- Purpose: two of these tie a bullet shield to the plate on top of a target's post.
- Datum: the post's centre and top; x toward the shooter.
- Shield: back face at x 17, from z 0 to z 100. Post plate: top face at z 6, from x -18 to x 17, 41 mm wide, with a 25.2 mm square hole in the middle. Both are welded to.
- The shield also carries the target's pivot and rubber stops, on two side plates. These webs are their only tie to the post.
- Rubber pads fill the middle 24 mm of width, and a spring crank swings there too. Heels move outside y ±22.
- A 6 mm pin crosses at x 9, z 85 and must not bear on this piece.
- The upright target's stem has its face on a line from x -18 at z 6 to x -7 at z 96. Its pivot tube, 16 mm across, runs along y behind both webs, with its centre at x -22, z 15.
- Loads: pistol bullets on the shield; pistol bullets on the target, whose fall ends on the stops, 31 mm from its pivot; and a 150 N hand push at z 50, along x or y.
- 400 a year, outdoors.

The middle of the head is taken, so the shield is braced by a pair of webs, one on each side of the pads. Each is a flat piece of 4 mm S235, laser cut.

The front edge runs straight up the shield from z 6 to z 96 and gives a 90 mm weld. The foot is 28 mm long and the top 18 mm. The sloping back edge follows the leaning stem and stays about 6 mm clear of it, and 4 mm clear of the pivot tube.

The hand push is light work. Even along y, where it bends both feet across their 4 mm, 150 N × 44 mm on 149 mm³ is 44 MPa. Bullets are the real load, and the long weld spreads them over most of the shield's height. Hits on the target come through the webs too: each 1000 N on its stops, 31 mm from the pivot, bends both feet along their 28 mm, and 31 000 N mm on 1045 mm³ is 30 MPa. How hard the target strikes its stops is still to be measured. How the weld ages under hits is to be tested.

A 7 mm hole lets the 6 mm pin pass freely. The upper rear corner is rounded by 3 mm. The piece is powder coated with the welded head.

CAD program (build123d, mm):

```python
"""Head web, drawn flat: y here is the brief's z, and z here is the thickness.

The two webs stand 28 mm apart, from 14 to 18 mm on each side of the post's centre.
"""

from build123d import *

THICK = 4
HEAVY = 6
SHIELD_X = 17
WEB_OUTLINE = [(SHIELD_X, HEAVY), (SHIELD_X, 96), (-1, 96, 3), (-11, HEAVY)]
PAD_PIN_AT = (9, 85)
PAD_PIN_D = 6


def outline(plane, *corners):
    """A polygon; a third number at a corner is its radius."""
    with BuildSketch(plane) as sketch:
        Polygon(*[corner[:2] for corner in corners], align=None)
        for corner in corners:
            if len(corner) == 3:
                fillet(sketch.vertices().sort_by_distance((*corner[:2], 0))[0], corner[2])
    return sketch.sketch


def circles(plane, diameter, centres):
    with BuildSketch(plane) as sketch:
        with Locations(*centres):
            Circle(diameter / 2)
    return sketch.sketch


with BuildPart() as web:
    extrude(outline(Plane.XY, *WEB_OUTLINE), THICK)
    extrude(circles(Plane.XY, PAD_PIN_D + 1, [PAD_PIN_AT]), THICK, mode=Mode.SUBTRACT)

result = web.part
```
